An acetal locating cone is held under a painted plate of 316 stainless steel by one M8 cap screw. The screw must stay tight for years in sea water, although acetal creeps under load. A separate insert in the cone is to carry the clamping force.

Requirements:
- The cone has a 12 mm hole. From the face against the plate, 10 mm of it is free for the insert; there a 14 mm counterbore begins for the screw's 13 mm head.
- The head bears on the insert, and the insert on the plate.
- Clamping force: about 9 kN.
- The insert stays in the cone when the screw is out.
- Quantity: 8 a year.

If the head pressed on acetal, 9 kN on the ring under it would mean about 130 MPa, about twice what acetal bears. A metal tube has to take it all.

I turn the sleeve from 316 bar, which suits the stainless screw in sea water. It is 10 mm long, the full depth, so head, sleeve and plate meet metal to metal, provided that the plate is left bare of paint under the whole cone. Paint creeps too, and the tight screw is stretched by only about 0.02 mm. The bore is 8.5 mm, 0.25 mm clear of the screw all round. With an outside of 12.1 mm that leaves a 1.8 mm wall and 58 mm² of section, or 47 at the end chamfered outside: 9,000/47 = 191 MPa, just below the steel's yield.

The fillet under the head reaches out to 9.2 mm, so on a sharp edge at 8.5 mm the head wouldn't seat flat. A 0.4 mm chamfer opens the bore to 9.3 mm at the end that has none outside. The sleeve goes in from the counterbore, so that this end meets the head; 47 mm² bears there too.

The outside is 0.1 mm larger than the hole, so the sleeve presses in and stays. A 0.3 mm chamfer on one end starts it without shaving the plastic.

The part in FreeCAD (millimetres):

```python
"""Guide sleeve."""

import FreeCAD as App
import Part
from FreeCAD import Vector

GUIDE_SEAT = 10
GUIDE_SLEEVE = (8.5, 12)
SLEEVE_PRESS = 0.1


def turned(points):
    profile = [Vector(x, 0, z) for x, z in points]
    face = Part.Face(Part.makePolygon(profile + profile[:1]))
    return face.revolve(Vector(0, 0, 0), Vector(0, 0, 1), 360)


def screw_sleeve(bore, outside, length):
    r = (outside + SLEEVE_PRESS) / 2
    return [
        (bore / 2, 0),
        (r - 0.3, 0),
        (r, 0.3),
        (r, length),
        (bore / 2 + 0.4, length),  # the bore's chamfer clears the fillet under the screw's head
        (bore / 2, length - 0.4),
    ]


sleeve = turned(screw_sleeve(*GUIDE_SLEEVE, GUIDE_SEAT))

result = sleeve
Part.show(result)
```
